Two of these hold the plates of a miniature gearbox apart. Datum: the inner face of the motor plate, on the pillar's axis.

- The other plate's inner face lies at 8.69 mm. This plate is 0.8 thick with a 1.7 mm hole, and must come off for repairs.
- The motor plate is 0.8 thick, with a 1.5 mm hole opening to 2 mm at 90° on the far face. A motor sits there, so nothing may stand out.
- A gear wheel of 5.8 mm diameter turns 4.29 mm from the axis.
- A motor screw's head, 2 mm in diameter, lies 2.30 mm from the axis and is driven past the pillar.
- On one side a round case boss, 1.47 mm in radius, crosses square to the pillar: 2.35 mm off the axis, at 3.44 mm along.
- Both must fit either position.
- 40,000 a year.

The screw head sets the diameter: 2.30 - 1.0 leaves 1.30 mm, so a 2.4 mm pillar passes it by 0.1 mm and clears the wheel too. The case boss comes within 0.88 mm of the axis. A waist of 1.5 mm, from 2.1 to 4.6 mm, lets it by. The waist runs all round, so one turned part fits both positions at any angle.

One end is a 1.48 mm tail, riveted into the countersink and flush with the far face. That suits a joint that is never undone, and brass C260 spreads without cracking. The other end is tapped M1.6, 2.8 mm deep, so the removable plate is held by a screw.

The wall outside that thread is only 0.40 mm. The drill's point stops about 0.4 mm short of the waist, so the two don't weaken the same section.

CAD program (build123d, mm):

```python
"""Pillar, drawn as riveted into the motor plate, and tapped for the other plate's screw. For the part as turned, set riveted = False: its tail is straight and enters the hole"""

from build123d import *

LEAD_IN = 0.1
PLATE_T = 0.8
STAGE, END_PLAY = 1.55, 0.04  # STAGE: from one wheel's plane to the next; END_PLAY: the gears' play endwise, at each gap
OUT_REACH = 0.9  # the last gear is this much longer than the others
PLATE_GAP = 5 * STAGE + OUT_REACH + END_PLAY
SLIP = 0.02
PILLAR_D, PILLAR_FOOT, WAIST_D, WAIST_L = 2.4, 2.1, 1.5, 2.5  # slim, so that a motor screw passes it; the waist clears the case boss
RIVET_HOLE, RIVET_D = 1.5, 2
PLATE_THREAD = 1.6
PLATE_PITCH = 0.35
PILLAR_TAPPED = 2.8
PILLAR_DRILLED = 3.4


def turned(profile):
    """A round body about z from its half section, given as (diameter, z)."""
    with BuildPart() as body:
        with BuildSketch(Plane.XZ):
            with BuildLine():
                Polyline([(d / 2, z) for d, z in profile], close=True)
            make_face()
        revolve(axis=Axis.Z)
    return body.part


def pillar_tail(riveted):
    """Half section from the tail's end to the shoulder on the motor plate, which is z = 0."""
    shank = RIVET_HOLE - SLIP
    cone = (RIVET_D - shank) / 2
    if riveted:
        tail = [(RIVET_D, -PLATE_T), (shank, cone - PLATE_T)]
    else:
        end = cone - PLATE_T - cone * (RIVET_D**2 + RIVET_D * shank + shank**2) / 3 / shank**2
        tail = [(shank - 2 * LEAD_IN, end), (shank, end + LEAD_IN)]
    return [*tail, (shank, 0), (PILLAR_D, 0)]


riveted = True

tail, core, waist = pillar_tail(riveted), PLATE_THREAD - PLATE_PITCH, PILLAR_FOOT + WAIST_L
tapped, drilled = PLATE_GAP - PILLAR_TAPPED, PLATE_GAP - PILLAR_DRILLED

result = turned([(0, tail[0][1]), *tail, (PILLAR_D, PILLAR_FOOT), (WAIST_D, PILLAR_FOOT), (WAIST_D, waist), (PILLAR_D, waist), (PILLAR_D, PLATE_GAP),
               (PLATE_THREAD, PLATE_GAP), (PLATE_THREAD, tapped), (core, tapped), (core, drilled), (0, drilled - 0.2 * core)])
```
